Under the guide rail of a 320 mm aluminium profile runs a T-slot, and something in it must give threads to the rail's screws and to those of a bearing bracket. The slot has a 4.4 mm mouth with 1.8 mm lips, and is 7.4 mm wide and 5.6 mm deep below them. Measured from the plate that closes the slot at the motor end, the bracket's M4 screws stand at 18 and 27.5 mm, and the rail's M3 screws at 63.5 mm and then every 25 mm up to 313.5. All of them reach 4.7 mm below the lips. The bracket screws are tightened to about 5 kN each, and fitters will undo them for repairs. A second plate closes the far end after assembly. The yearly need is 600.

Thirteen loose nuts would have to be lined up blind under a rail. One strip with all the threads goes in from the far end, stops against the motor-end plate, and has every hole in place.

It is sawn from 7 x 4 mm bar, drilled and tapped right through. The width leaves 0.4 mm in the slot, enough to slide but not to turn. The screws come 0.7 mm out of the 4 mm thickness and still clear the slot's bottom by 0.9 mm.

At 5 kN, a 4 mm long M4 thread shears over roughly 38 mm², which is about 130 MPa. That is too near the limit of a soft aluminium bar, so the strip is C45 steel, which also stands repeated tightening. Zinc plating protects it.

The strip is 319.5 mm long. The missing 0.5 mm is at the far end, so the second plate seats on the profile and not on the strip.

The model, in build123d:

```python
"""Y rail strip. z runs from the profile's far end to the motor-end plate, which stands at z = 320; y = 0 bears on the slot's lips."""

from collections import namedtuple
from build123d import *

Y_LENGTH = 320
Thread = namedtuple("Thread", "d pitch core clear cbore head key")
M3 = Thread(3, 0.5, 2.5, 3.4, 6.5, 5.5, 2.5)
M4 = Thread(4, 0.7, 3.3, 4.5, 8, 7, 3)
STRIP_W, STRIP_T, STRIP_SHORT = 7, 4, 0.5  # tapped steel strips: they stop on the motor plate, and end short of the end plate
RAIL_PITCH = 25
RAIL_END = 5
RAIL_GAP = 1.5
BRACKET_BACK = 43
BRACKET_SCREWS = (15.5, 25)


def top_at(y):
    """A plane that looks up, at height y; its own y runs toward the far end."""
    return Plane((0, y, 0), x_dir=(1, 0, 0), z_dir=(0, 1, 0))


def rail_length(length):
    return length - BRACKET_BACK - 2 * RAIL_GAP


def rail_holes(length):
    return [RAIL_END + RAIL_PITCH * k for k in range(int((rail_length(length) - 2 * RAIL_END) // RAIL_PITCH) + 1)]


def rail_strip_holes(length):
    """It takes the screws of the rail and of the bracket."""
    return [(M3, RAIL_GAP + z) for z in rail_holes(length)] + [(M4, length - BRACKET_BACK + z) for z in BRACKET_SCREWS]


length = Y_LENGTH
holes = rail_strip_holes(Y_LENGTH)

with BuildPart() as part:
    with Locations((0, 0, length)):
        Box(STRIP_W, STRIP_T, length - STRIP_SHORT, align=(Align.CENTER, Align.MAX, Align.MAX))
    for thread, z in holes:
        with Locations(top_at(0)), Locations((0, -z)):
            Hole(thread.d / 2)

result = part.part
```
